This pinion drives the lift of a warehouse robot from a gearbox whose upright shaft is 14 mm thick, 35 mm long, with a 5 mm key and an M5 thread in its end. Heights run from the gearbox's face: the shaft's shoulder is at 4 mm; the mating gear, module 2 with 126 teeth, lies from 40 to 54 mm with its axis 150 mm away; the housing's bore is 50 mm wide up to 37 mm and 56 mm above that, but from 25 to 30 mm a bearing's retainer reaches into it, to 16 mm from the shaft's axis; the lift comes down to 62 mm. It must bear 15 N m at 375 rpm, greased and indoors, and must go on from above; 400 are made a year.

The centre distance sets the teeth: 2 x 150 / 2 - 126 = 24, on a pitch circle of 48. Their tips reach 52 mm, so they fit only the wide part of the bore and begin at 39 mm. They end at 55, 1 mm beyond the mating gear on both sides, so small errors of height cost no contact.

A hub of 28 mm reaches down to the shaft's shoulder and takes the key. It passes the bearing's retainer with 16 - 14 = 2 mm to spare, so it can't grow much. Above the shaft a 20 mm counterbore starts at 36 mm, 1 mm past the shaft's end. A washer and screw there clamp the pinion and not the shaft, and stay below the top.

At 15 N m the teeth carry 15 / 0.024 = 625 N. Over the mating gear's 14 mm that gives about 625 / (14 x 2 x 0.34) = 66 MPa at the root. 42CrMo4 is ample, and hardening is for wear, since this small gear turns 5.25 times as often as its mate. It is turned, broached, hobbed and hardened, and its bore is then ground.

The part in FreeCAD (millimetres):

```python
"""Lift pinion."""

import FreeCAD as App
import Part
from FreeCAD import Vector
from math import acos, cos, pi, radians, sin, tan

SIDES = (-1, 1)  # right, left
EDGE = 0.5  # lead-in chamfer
BASE_Z = 135
LIFT_MODULE = 2
LIFT_TEETH = (24, 126)
LIFT_BOX = (62, 50, 70, 5, 14, 35, 67)  # flange, spigot, bolt circle, thread, shaft, its length, drop to the motor
BOX_SHOULDER = 4
LIFT_PINION = (28, 174, 190, 20)
KEYS = {14: (5, 9.3), 19: (6, 12.3), 20: (6, 12.8)}  # DIN 6885: width, and depth of the hub's keyway from the axis
BACKLASH = 0.06  # of a module, on each wheel


def turned(profile):
    """A solid of revolution about z, from (diameter, z) corners."""
    points = [Vector(d / 2, 0, z) for d, z in profile]
    face = Part.Face(Part.makePolygon(points + points[:1]))
    return face.revolve(Vector(0, 0, 0), Vector(0, 0, 1), 360)


def teeth(module, count):
    """Involute spur teeth, 20 degrees, with a tooth on +x."""
    pitch = module * count / 2
    base, root, tip = pitch * cos(radians(20)), pitch - 1.25 * module, pitch + module
    involute = lambda r: tan(acos(min(base / r, 1))) - acos(min(base / r, 1))
    half = lambda r: (pi / 2 - BACKLASH) / count + involute(pitch) - involute(r)
    spot = lambda r, a: Vector(r * cos(a), r * sin(a), 0)
    foot, blend = root + 0.55 * module, 0.38 * module / root
    tooth = []
    for k in SIDES:
        tooth.append(Part.Arc(*[spot(r, k * half(r)) for r in (foot, pitch, tip)]).toShape())
        tooth.append(Part.Arc(spot(foot, k * half(foot)), spot(root + 0.17 * module, k * (half(foot) + 0.35 * blend)), spot(root, k * (half(foot) + blend))).toShape())
    tooth.append(Part.Arc(spot(tip, -half(tip)), spot(tip, 0), spot(tip, half(tip))).toShape())
    tooth.append(Part.LineSegment(spot(root, half(foot) + blend), spot(root, 2 * pi / count - half(foot) - blend)).toShape())
    edges = [edge.rotated(Vector(0, 0, 0), Vector(0, 0, 1), 360 * i / count) for i in range(count) for edge in tooth]
    return Part.Face(Part.Wire(Part.sortEdges(edges)[0]))


def pinion_levels(size, box, face_z):
    """Hub's end, teeth from and to, and the counterbore's floor, measured from the gearbox's face."""
    return BOX_SHOULDER, size[1] - face_z, size[2] - face_z, box[5] + 1


size = LIFT_PINION
box = LIFT_BOX
face_z = BASE_Z
module = LIFT_MODULE
count = LIFT_TEETH[0]

low, start, top, seat = pinion_levels(size, box, face_z)
shaft, hub = box[4], size[0]
p = teeth(module, count).translated(Vector(0, 0, start)).extrude(Vector(0, 0, top - start))
p = p.fuse(turned([(0, low), (hub - 2 * EDGE, low), (hub, low + EDGE), (hub, start), (0, start)])).removeSplitter()
p = p.cut(turned([(0, low), (shaft + 2 * EDGE, low), (shaft, low + EDGE), (shaft, seat), (size[3], seat), (size[3], top), (0, top)]))
width, depth = KEYS[shaft]
p = p.cut(Part.makeBox(depth, width, seat, Vector(0, -width / 2, 0)))

result = p.removeSplitter()
Part.show(result)
```
